In a manual tube bender, this roller is pulled round a die and presses 25 mm steel tube into the die's groove.

- Turns on a fixed pin, 15.9 mm in diameter, with hand-applied grease only.
- Sits in a fork with a 32 mm gap. The fork's back is 27 mm from the pin's axis, and its cheeks reach up to 16 mm from it toward the die.
- The pin can stand back to 147 mm from the die's axis. The tube lies with its outside at 122 mm, and the roller should then clear it by about 5 mm or more.
- The die's rim has a radius of 112.5 mm and must not be touched while the roller presses on the tube.
- Load: 16 kN toward the pin and 3 kN sideways.
- Life: 20,000 bends.
- 3,000 a year.

Bare steel tube rolls on this part under 16 kN, so wear decides the material: 42CrMo4, turned from bar and hardened to 48 HRC. Groove and bore are turned in one chucking to run true, and the bore is ground after hardening.

The groove's bottom has a radius of 19 mm. With the pin at 147 mm it stands at 128 mm, 6 mm clear of the tube. The outside is 46 mm across, which projects past the cheeks and leaves 4 mm to the fork's back. Pressed on the tube, its flanges pass the die's rim by 5.5 mm.

The groove has a 13 mm radius, to suit the tube, and rounded edges so that it doesn't cut in. It is only 4 mm deep, which keeps the flanges thick but supports less of the tube's side.

A height of 31.6 mm leaves 0.4 mm in the fork. The 16 mm bore runs without a bush at 16,300/(16 x 31.6) = 32 MPa.

The model, in FreeCAD:

```python
"""Roller."""

import FreeCAD as App
import Part
from FreeCAD import Vector

TUBE_D = 25  # the groove takes round tube of 25 mm outside diameter (EN 10305)
GROOVE_R = TUBE_D / 2 + 0.5
CHAMFER = 1
ROLLER_D, ROLLER_H, AXLE_BORE = 46, 31.6, 16
ROLLER_WAIST = 19
ROLLER_EDGE_R = 2

groove = Part.makeTorus(ROLLER_WAIST + GROOVE_R, GROOVE_R)

bottom = Vector(0, 0, -ROLLER_H / 2)
roller = Part.makeCylinder(ROLLER_D / 2, ROLLER_H, bottom)
rims = [e for e in roller.Edges if isinstance(e.Curve, Part.Circle)]
roller = roller.makeChamfer(CHAMFER / 2, rims).cut(groove)

# the two round edges of the groove, centred on the axle
groove_edges = [e for e in roller.Edges if e.CenterOfMass.Length < GROOVE_R]
roller = roller.makeFillet(ROLLER_EDGE_R, groove_edges)

result = roller.cut(Part.makeCylinder(AXLE_BORE / 2, ROLLER_H, bottom))
Part.show(result)
```
